This is the inner front of a drawer box in a dresser's right column; a separate show front is fixed to it. In mm: x from the box's middle (right positive), y from this part's outer face, z from the box's lower edge.

- Box: 722.5 wide, 152 high. The sides start at y = 12. Each has six tails, 8 long, 6 thick and 11.9 wide at the tip, sloping 14 degrees, with 1.5 radii at their roots, at z = 16 to 136, pitch 24.
- Bottom: 6 thick, underside at z = 13.
- Show front: 4 mm screws from inside at x = -285.25 and 274.75, z = 40 and 130. It must shift 2 each way.
- Pull: M4 screws at x = -69.25 and 58.75, z = 111.5.
- Slide clips: 3.5 mm screws at x = ±274.25 and ±306.25, z = 6.5.
- Loads: 133 N pull; 267 N down on the show front; 34 kg of clothes.
- 1,500 a year.

Pulling the drawer tries to draw this piece off its sides, so dovetails hold it. It is 12 mm ash, planed, routed lying flat and varnished.

The sockets are 8 mm deep from the inner face and leave 4 mm in front, so they don't break through. They widen from 8 mm at that face to 12 mm at their floor, with the round ends that the cutter leaves. Their rims are then rounded 1.5 mm to clear the roots of the tails, which leaves 8.9 mm at the narrowest. The bottom's groove, 6 mm deep and 6.2 mm high, runs out inside the lowest socket, where a tail hides it.

All six holes for the show front and pull are 8 mm. Round a 4 mm screw that gives the 2 mm each way, and wide washer heads cover them. They stand off-centre because the show front sits 5.25 mm nearer the dresser's middle than the box.

Clip pilots are 2.5 mm, in the strip below the groove.

The model, in CadQuery:

```python
"""Box front right."""

import cadquery as cq

WIDTH = 1645
HEIGHT = 895
TOP_T = 20
OVERHANG = 5
BOARD, PLY = 18, 6  # stock thicknesses
CLEAR = 159  # from the floor to the underside of the dresser's case
POST = 68
RAIL_T = 20
FIT = 0.2
HALF = WIDTH / 2 - OVERHANG
CASE_TOP = HEIGHT - TOP_T
OPENING = HALF - POST
SILL = CLEAR + RAIL_T
GAP = 3
FRONT_W, FRONT_H = OPENING - 1.5 * GAP, (CASE_TOP - SILL - 4 * GAP) / 3
FRONT_X = (FRONT_W + GAP) / 2
PULL_SCREWS = [(x, 11.5) for x in (-64, 64)]
BOX_T = 12
BOX_H = 152
BOX_Z = 14
RECESS = 13
BAY, BOX_X = OPENING - BOARD / 2, (OPENING + BOARD / 2) / 2
BOX_INSIDE = BAY - 42
BOX_W = BOX_INSIDE + 2 * BOX_T
TAIL_W, TAIL_L, TAIL_T, TAIL_R = 12, 8, 6, 1.5  # half-blind dovetails with round shoulders, routed with the boards lying flat
TAIL_ANGLE = 14
TAIL_PITCH = 24
TAIL_ZS = [RECESS + PLY / 2 + i * TAIL_PITCH for i in range(6)]
FRONT_SCREWS = [(x, z) for x in (-280, 280) for z in (54, 144)]
FLOAT_HOLE = 8  # round the 4 mm screws: a front shifts 2 each way, and is clamped when its gaps are even
CLIP_XS = (64, 96)
CLIP_Z = BOX_Z + RECESS / 2
PILOT = {3: 2, 3.5: 2.5, 3.9: 2.8, 4: 2.8, 4.2: 3, 4.8: 3.5}


def socket(x, z):
    """A dovetail socket with a round end, as the cutter leaves it; it narrows along the plane's normal."""
    return (
        cq.Workplane("ZX", origin=(x, BOX_T - TAIL_L, z))
        .slot2D(2 * TAIL_T + TAIL_W, TAIL_W, 90)
        .extrude(TAIL_L, taper=TAIL_ANGLE)
    )


def box_end():
    """The board with sockets for the tails, and a groove for the bottom."""
    end = cq.Workplane("XZ").moveTo(0, BOX_H / 2).rect(BOX_W, BOX_H).extrude(-BOX_T)
    for s in (-1, 1):
        for z in TAIL_ZS:
            end = end.cut(socket(s * BOX_W / 2, z))
    rims = cq.selectors.BoxSelector(
        (-BOX_W / 2 + 1, BOX_T - 0.1, 1), (BOX_W / 2 - 1, BOX_T + 0.1, BOX_H - 1)
    )
    groove = cq.Workplane(origin=(0, BOX_T / 2, RECESS)).box(
        2 * BOX_W, BOX_T / 2, PLY + FIT, centered=(True, False, False)
    )
    return end.edges(rims).fillet(TAIL_R).cut(groove)


shift = FRONT_X - BOX_X  # the show front sits nearer the dresser's middle than the box
front = (
    box_end()
    .pushPoints([(x + shift, z - BOX_Z) for x, z in FRONT_SCREWS])
    .hole(FLOAT_HOLE, BOX_T)
    .pushPoints([(x + shift, FRONT_H / 2 + z - BOX_Z) for x, z in PULL_SCREWS])
    .hole(FLOAT_HOLE, BOX_T)
    .pushPoints([(s * (BAY / 2 - x), CLIP_Z - BOX_Z) for s in (-1, 1) for x in CLIP_XS])
    .hole(PILOT[3.5], BOX_T)
)

result = front
```
